A gripper's tines hang on fingers that slide along an octagonal beam. This cap clamps a finger, or one of the jaw's arms, to the beam. The datum is the beam's axis.

- Beam: 30 mm across flats, with 3.5 mm corner radii, in aluminium. It has a 16 mm bore, and a groove 4 mm wide and 2 mm deep along the middle of its outer, inner and two side flats.
- The finger is 16 mm wide and lies on the opposite flat, 15 mm from the axis. It has two M6 threads, 19.5 mm above and below the axis, 16 mm deep.
- An arm is of steel, 15 mm wide, and lies on the same flat. Its two M6 threads have the same places and are 22 mm deep.
- A sheet cover leaves 26 mm outward from the axis and 30 mm up and down.
- Fingers may have to stand close together, so the cap should be no wider than they are.
- An arm's clamp must resist 27 N m about the beam. A fitter slackens and tightens the screws from outside.
- 2,000 a year.

The clamp has to squeeze the beam and never bottom out. The cap therefore fits round the outer half of the octagon, and its legs end at the beam's axis, 15 mm short of the finger. All the screw force goes into the beam.

Two M6 x 40 screws at 6 N m pull about 5 kN each. On the arm, the beam's flat bears from 2 to 4.8 mm to either side of its middle, beside the groove, so 10 kN resists 48 N m, against the 27 N m asked.

The cap is 50 x 16 mm and reaches 23 mm from the axis, which leaves 3 mm to the cover. The screw heads sit in open pockets, 13 mm from the axis. From there a 40 mm screw has 12 mm of thread in the finger.

I mill the side view from 6061 flat bar, then stand the piece on its legs for pockets and holes. The corners have 2 mm chamfers. A 5 mm hole goes through the middle. A weak spot is the 0.9 mm of metal between each screw hole and the recess.

A recess of the beam's own size won't do. If it bears on the beam's outer flat, each screw pulls with 5 kN at 14.7 mm from the flat's edge. That bends an 8 mm crown with 74 N m, or 630 MPa beside the 5 mm hole, and 6061-T6 yields at some 275 MPa. Nor has it any play at the sides, so a beam 0.2 mm over size won't go in.

The recess is therefore cut 0.3 mm clear of the outer flat and of each side flat, so that it bears on the two slanting flats alone. Without friction, their outward push of 5 kN a side balances the screws' bending almost wholly, and the 7.7 mm crown sees about 75 MPa beside the hole. A friction of 0.2 cuts the push to 3.3 kN and leaves 16 N m of bending; the crown then sees about 190 MPa, still below yield.

The part in CadQuery (millimetres):

```python
"""Beam cap. z points outward from the beam's axis. Its legs stand clear, so the screws squeeze the beam."""

import cadquery as cq

CLEAR = {3: 3.4, 4: 4.5, 5: 5.5, 6: 6.6, 8: 9, 10: 11}
BEAM_AF = 30
BEAM_R = 3.5
CLIP_L, CLIP_B, CLIP_H, CLIP_CORNER, CLIP_SCREW, CLIP_SEAT, CLIP_POCKET, CLIP_HOLE = 50, 16, 23, 2, 19.5, 13, 11, 5
CLIP_PLAY = 0.3                     # off the beam's outer flat and each side flat


def recess():
    """The beam's octagon, but clear of its outer and side flats: only the slanting flats bear."""
    slanting = cq.Workplane("XY").box(BEAM_AF, 2 * CLIP_B, BEAM_AF).rotate((0, 0, 0), (0, 1, 0), 45)
    return (
        cq.Workplane("XY")
        .box(BEAM_AF + 2 * CLIP_PLAY, 2 * CLIP_B, BEAM_AF + 2 * CLIP_PLAY)
        .intersect(slanting)
        .edges("|Y")
        .fillet(BEAM_R)
    )


CLIP_HOLES = [(s * CLIP_SCREW, 0) for s in (-1, 1)]


def clip_pockets():
    return (
        cq.Workplane("XY", origin=(0, 0, CLIP_SEAT))
        .rarray(2 * CLIP_SCREW + CLIP_POCKET, 1, 2, 1)
        .slot2D(2 * CLIP_POCKET, CLIP_POCKET)
        .extrude(CLIP_H)
    )


cap = (
    cq.Workplane("XY")
    .box(CLIP_L, CLIP_B, CLIP_H, centered=(True, True, False))
    .edges("|Z")
    .chamfer(CLIP_CORNER)
    .cut(recess())
    .cut(clip_pockets())
)
cap = cap.faces(">Z").workplane(origin=(0, 0, 0)).pushPoints(CLIP_HOLES).hole(CLEAR[6])
cap = cap.faces(">Z").workplane(origin=(0, 0, 0)).hole(CLIP_HOLE)

result = cap
```
